- Children climb the open side of a crawl cube on this bar. Four to a cube: 12,000 a year.
- Two side boards stand 410 mm apart. Each has a round pocket, 28.5 mm across and 5 deep.
- A 4 mm countersunk screw comes through each pocket's floor, 4 mm off the pocket's centre, and reaches 30 mm into the bar. Both screws lie on the same side.
- On the top bar a ramp also hangs by notches 29 mm wide.
- Load: 500 N at the middle, with a factor of 1.5. The bar must not turn under a hand or foot.
- Dry rooms, bare hands.

Pockets and ramp notches call for a 28 mm bar, so the open questions are the material and the ends. Beech dowel is sold in this size, with its grain along the bar. At mid-span it sees 500 x 410 / 4 / 2,155 = 24 MPa, or 36 with the factor, against a strength of about 100.

It is sawn to 420 mm, so that the ends reach the pockets' floors and set the cube's width. A 1 mm chamfer leads them in.

Each end has a 2.8 mm pilot, 31 deep, 4 mm off the axis. The offset keeps the bar from spinning. Both pilots must lie on one line, so they are drilled in a jig. The screws sit in end grain, which holds them less well; they only keep the sides on, while the pockets carry the weight.

Lacquer is thin enough for the 0.5 mm of play.

CAD program (CadQuery, mm):

```python
"""Cube rung."""

import cadquery as cq

RUNG_D, RUNG_CHAMFER = 28, 1  # the chamfer leads each end into its pocket
HOUSING = 5
OFF_AXIS = 4  # a rung's screws stand off its axis, so that it can't spin in its pockets
PILOT_D = 2.8
PILOT_DEPTH = 31
CUBE_W = 410
STEP_L = CUBE_W + 2 * HOUSING

length = STEP_L

rung = (
    cq.Workplane("XY")
    .cylinder(length, RUNG_D / 2)
    .faces("<Z or >Z")
    .edges()
    .chamfer(RUNG_CHAMFER)
    .faces(">Z")
    .workplane(origin=(OFF_AXIS, 0, length / 2))
    .hole(PILOT_D, PILOT_DEPTH)
    .faces("<Z")
    .workplane(origin=(OFF_AXIS, 0, -length / 2))
    .hole(PILOT_D, PILOT_DEPTH)
)

result = rung
```
